Keep an air cylinder's aluminium piston from touching its bore. The bore is 40 H9, anodised aluminium, greased once for life and fed with dry air. The piston body is 39.2. In its middle is a seat 37.1 in diameter and 10.25 long between square shoulders, which opens while the piston is being assembled. Two piston halves form this seat, with a ring magnet 37 in diameter and 5 long between them. Side loads are small, speeds go up to 0.5 m/s, and temperatures run from -20 to +80 °C. We need 20,000 a year.

Acetal slides well on anodised aluminium with little grease, and a plain band of it can be injection moulded. Outside it is 39.9, which leaves 0.05 a side to the bore, so it touches long before the piston body at 0.4. With a bore of 37.1 the wall is an even 1.4, and the 10 mm length spreads the side load.

Heat decides the shape. Acetal grows about five times as much as aluminium, and at 80 °C a closed ring would gain about 0.26 in diameter and jam. So the ring is split by a 2 mm gap. Its circumference grows by about 0.8: the ring spreads until the bore holds it, lightly, and the gap takes the rest. The 0.25 left in the seat's length takes the growth that way.

The part in build123d (millimetres):

```python
"""Wear ring. A split band that keeps the piston's metal off the bore."""

from build123d import *

MAGNET_D = 37
GLUE_GAP = 0.1
WEAR_D = 39.9
WEAR_L = 10
WEAR_GAP = 2
WEAR_BORE = MAGNET_D + GLUE_GAP  # halves and magnet make one seat under the wear ring


def section(*points):
    """Half the section of a round piece, from (diameter, z) points."""
    with BuildSketch(Plane.XZ) as half:
        with BuildLine():
            Polyline([(d / 2, z) for d, z in points], close=True)
        make_face()
    return half.sketch


def band(inner, outer, z, length):
    """Half the section of a ring or groove."""
    return section((inner, z), (outer, z), (outer, z + length), (inner, z + length))


with BuildPart() as ring:
    revolve(band(WEAR_BORE, WEAR_D, -WEAR_L / 2, WEAR_L), Axis.Z)
    with Locations((WEAR_D / 2, 0)):
        Box(WEAR_L, WEAR_GAP, 2 * WEAR_L, mode=Mode.SUBTRACT)

result = ring.part
```
